One side of a robot's wrist fork has an open belt drive that must be closed against dust and splashes. Measure along the fork from the bend axis, and outward from the machined side face.

Pulleys 36 mm across turn at 0 and 205; with their shafts they stand up to 25.5 high. At 0 there is also a turning disc, 54 across and 11.5 high, inside a bearing of 65 mm outside diameter, whose outer ring the cover should keep in. A motor plate, 76 × 46 and 4 thick, is centred at 205 and shifts 2 mm each way to tension the belt. Six M4 × 20 screws go in at 56, 130 and 206, 37.5 to each side, through a gasket that is 0.85 thick when squeezed. The face ends at 272. Stay within 40 mm of it, since the arm reaches through narrow openings. 300 a year.

At 300 a year a milled aluminium cover needs no mould, and its thick edge seals better than thin sheet.

The room is a slot 56 mm wide and 26 deep. It clears the turning disc by 1 mm all round and, with the gasket, the pulleys by 1.3 mm in height. It is narrower than the bearing, so the edge reaches over the outer ring and keeps it in. At the rear it runs to 246, just past the motor plate at the end of its shift.

The roof is 3 mm thick, which makes the cover 29 high. The edge follows the fork: 74 mm wide round the bend axis, 86 along the motor, 66 at the end. The screws would be long if they went through the full height, so each sits in a scallop cut down to 12 mm. The upper edge has a 6 mm chamfer, and the rear end slopes down by 16 mm. The slope starts 2 mm before the room ends, so the roof thins to 1.25 mm along the room's rear edge. That is enough there, as solid metal follows right behind it.

The part in OpenSCAD (millimetres):

```openscad
/*
J6 cover, over the belt on the fork's side.

x runs along the fork from the bend axis. z = 0 is the cover's underside, which lies on the gasket, 0.85 out from the machined face.
*/

$fn = 180;
eps = 0.01;

function grid(us, vs) = [for (u = us, v = vs) [u, v]];

function both_sides(half) = concat(
    half,
    [for (k = [len(half) - 1 : -1 : 0]) [half[k].x, -half[k].y, half[k].z]]
);

CLEARANCE = 4.5;  // M4
GASKET_SET = 0.85;
COVER_H = 29;
COVER_ROOM_H = 26;
COVER_CHAMFER = 6;
SCALLOP_R = 6.5;
J6_COVER = both_sides([[-37, 37, 37], [16, 37, 60], [44, 43, 60], [220, 43, 60], [266, 33, 8]]);
J6_COVER_ROOM = both_sides([[-28, 28, 28], [246, 28, 7]]);
J6_COVER_RAMP = [244, 16];  // where its rear end starts to slope, and how far it drops
J6_COVER_GRIP = 12 + GASKET_SET;
J6_COVER_BOLTS = grid([56, 130, 206], [-37.5, 37.5]);

// The outward normal of the edge from a to b, on a clockwise outline.
function normal(a, b) = let (d = b - a) [-d.y, d.x] / norm([d.x, d.y]);

// The points of a clockwise outline through corners [u, v, radius], moved in by inset.
// The last and first corners form one round end, so their shared point is kept once.
function outline(corners, inset = 0) =
    let (
        n = len(corners),
        points = [
            for (k = [0 : n - 1])
                let (
                    here = corners[k],
                    n0 = normal(corners[(k + n - 1) % n], here),
                    n1 = normal(here, corners[(k + 1) % n]),
                    turn = atan2(cross(n0, n1), n0 * n1),
                    r = turn < 0 ? here.z : -here.z,  // negative in a hollow corner
                    centre = [here.x, here.y] - r * (n0 + n1) / (1 + n0 * n1),
                    start = atan2(n0.y, n0.x),
                    steps = ceil(abs(turn) * $fn / 360)
                )
                for (i = [0 : steps])
                    let (a = start + turn * i / steps)
                    centre + (r - inset) * [cos(a), sin(a)]
        ]
    )
    [for (i = [0 : len(points) - 2]) points[i]];

// A prism on z = 0 with its top edge chamfered.
module chamfered_prism(corners, height, chamfer) {
    wall = outline(corners);
    rim = outline(corners, chamfer);
    n = len(wall);
    polyhedron(
        points = concat(
            [for (p = wall) [p.x, p.y, 0]],
            [for (p = wall) [p.x, p.y, height - chamfer]],
            [for (p = rim) [p.x, p.y, height]]
        ),
        faces = concat(
            [[for (i = [n - 1 : -1 : 0]) i]],
            [for (layer = [0, n], i = [0 : n - 1])
                let (j = (i + 1) % n)
                [layer + i, layer + j, layer + n + j, layer + n + i]],
            [[for (i = [0 : n - 1]) 2 * n + i]]
        ),
        convexity = 6
    );
}

// The notch in a side cover's edge that a screw head sits in.
module scallop(point) {
    hull()
        for (out = [0, 20 - SCALLOP_R])
            translate([point.x, point.y + sign(point.y) * out])
                circle(SCALLOP_R);
}

module side_cover(shape, room, grip, bolts) {
    difference() {
        chamfered_prism(shape, COVER_H, COVER_CHAMFER);

        translate([0, 0, -eps])
            linear_extrude(COVER_ROOM_H + eps)
                polygon(outline(room));

        for (point = bolts) {
            translate([0, 0, grip - GASKET_SET])
                linear_extrude(COVER_H)
                    scallop(point);
            // The clearance holes of a screw pattern
            translate([point.x, point.y, -eps])
                cylinder(d = CLEARANCE, h = grip + eps);
        }
    }
}

start = J6_COVER_RAMP[0];
drop = J6_COVER_RAMP[1];
end = max([for (corner = J6_COVER) corner.x]);

difference() {
    side_cover(J6_COVER, J6_COVER_ROOM, J6_COVER_GRIP, J6_COVER_BOLTS);

    translate([start, 0, COVER_H])
        rotate([0, atan2(drop, end - start), 0])
            translate([-10, -50, 0])
                cube([60, 100, 30]);
}
```
